- Carries a laser sensor on top of a cart's mast. Datum: the sensor's axis at its mounting face.
- Sensor: 106 mm across, 0.87 kg, with four M4 threads at 28 mm to each side and 28 mm fore and aft. Its beams start 51 mm up and must be free down to 15 degrees.
- Its 7 mm cable leaves forward 15 mm above the datum, from a plug 17 mm across that ends 73 mm ahead of it, and turns down about 96 mm ahead of it.
- Below: two lengthwise bars, 30 mm wide, with middles 76 mm to each side, from 44 mm ahead to 82 mm behind. Each has an 8 mm nut slot on top.
- Vibration from paving; rain.
- 20 a year.

A flat plate across both bars is enough. The sensor's 9 N over the 122 mm between them bends a 3 mm aluminium sheet by only about 0.02 mm, and 5052 stands the weather bare. One laser cut makes it.

It is 182 mm wide, flush with the bars' outer edges, and four M6 screws hold it to their slots. The sensor's M4 screws come from below, between the bars.

Ahead of the bars the plate narrows to a nose that reaches 99 mm forward. A notch 14 mm wide in its tip lets the cable turn down without rubbing on an outer edge. Beside the notch, 88 mm ahead of the axis and 13 mm to each side, two slots take a cable tie. It passes ahead of the cable above the plate and behind it below, and so grips it in the notch. Slots behind the notch that end 74 mm ahead would miss the cable: the plug covers them up to 73 mm, and a tug on the cable would still pull the plug. No corner is more than about 120 mm from the axis, while a beam at 15 degrees meets the plate's level only at 190 mm.

The model, in FreeCAD:

```python
"""Lidar plate. The origin is on the sensor's axis at the plate's underside, 3 mm below the datum; -x is forward."""

import math

import FreeCAD as App
import Part
from FreeCAD import Vector

LIDAR_BAR_Y = 76
LIDAR_PLATE = 3
LIDAR_SCREW = 28
LIDAR_PLATE_SCREWS = [(x, y) for x in (-30, 66) for y in (-LIDAR_BAR_Y, LIDAR_BAR_Y)]
CLEARANCE = {3: 3.4, 4: 4.5, 5: 5.5, 6: 6.6, 8: 9, 10: 11}


def rounded_outline(*corners):
    """A polygon, anticlockwise, from corners (x, y) or (x, y, radius)."""
    points = [Vector(corner[0], corner[1], 0) for corner in corners]
    bends = []
    for i, corner in enumerate(corners):
        point = points[i]
        if len(corner) > 2:
            radius = corner[2]
            back = (points[i - 1] - point).normalize()
            ahead = (points[(i + 1) % len(points)] - point).normalize()
            half = back.getAngle(ahead) / 2
            start = point + back * (radius / math.tan(half))
            middle = point + (back + ahead).normalize() * (radius / math.sin(half) - radius)
            end = point + ahead * (radius / math.tan(half))
            bends.append((start, middle, end))
        else:
            bends.append((point,))
    edges = []
    for i, bend in enumerate(bends):
        edges.append(Part.LineSegment(bends[i - 1][-1], bend[0]).toShape())
        if len(bend) > 1:
            edges.append(Part.Arc(*bend).toShape())
    return Part.Face(Part.Wire(edges))


def hole(x, y, radius):
    return Part.makeCylinder(radius, LIDAR_PLATE, Vector(x, y, 0))


def slot(x, y, length, width):
    """A slot along x, centred on (x, y), of the given overall length."""
    r = width / 2
    a = length / 2 - r
    edges = [
        Part.LineSegment(Vector(x - a, y - r, 0), Vector(x + a, y - r, 0)),
        Part.Arc(Vector(x + a, y - r, 0), Vector(x + a + r, y, 0), Vector(x + a, y + r, 0)),
        Part.LineSegment(Vector(x + a, y + r, 0), Vector(x - a, y + r, 0)),
        Part.Arc(Vector(x - a, y + r, 0), Vector(x - a - r, y, 0), Vector(x - a, y - r, 0)),
    ]
    return Part.Face(Part.Wire([edge.toShape() for edge in edges])).extrude(Vector(0, 0, LIDAR_PLATE))


def corner_slot(x, y, length, width):
    """An L-shaped slot whose centreline runs from (x, y) by length towards -x and towards +y."""
    r = width / 2
    d = r * math.sqrt(0.5)
    edges = [
        Part.LineSegment(Vector(x - length, y - r, 0), Vector(x, y - r, 0)),
        Part.Arc(Vector(x, y - r, 0), Vector(x + d, y - d, 0), Vector(x + r, y, 0)),
        Part.LineSegment(Vector(x + r, y, 0), Vector(x + r, y + length, 0)),
        Part.Arc(Vector(x + r, y + length, 0), Vector(x, y + length + r, 0), Vector(x - r, y + length, 0)),
        Part.LineSegment(Vector(x - r, y + length, 0), Vector(x - r, y + r, 0)),
        Part.LineSegment(Vector(x - r, y + r, 0), Vector(x - length, y + r, 0)),
        Part.Arc(Vector(x - length, y + r, 0), Vector(x - length - r, y, 0), Vector(x - length, y - r, 0)),
    ]
    return Part.Face(Part.Wire([edge.toShape() for edge in edges])).extrude(Vector(0, 0, LIDAR_PLATE))


nose, shoulder, tail, half_nose, half_width, notch = -99, -64, 80, 26, 91, 7
flank = [(nose + 16, -notch, 6.5), (nose, -notch, 3), (nose, -half_nose, 8), (shoulder, -half_width, 22), (tail, -half_width, 6)]
outline = rounded_outline(*flank, *[(x, -y, r) for x, y, r in reversed(flank)])
plate = outline.extrude(Vector(0, 0, LIDAR_PLATE))

cuts = [hole(x, y, CLEARANCE[6] / 2) for x, y in LIDAR_PLATE_SCREWS]
cuts += [hole(x, y, CLEARANCE[4] / 2) for x in (-LIDAR_SCREW, LIDAR_SCREW) for y in (-LIDAR_SCREW, LIDAR_SCREW)]
cuts += [slot(-88, y, 12, 4) for y in (-13, 13)]  # for the tie that grips the cable in the notch
corner = corner_slot(-70, 42, 6, 4)
cuts += [corner, corner.mirror(Vector(0, 0, 0), Vector(0, 1, 0))]
cuts += [hole(-40, y, 3) for y in (-8, 8)]

result = plate.cut(cuts)
Part.show(result)
```
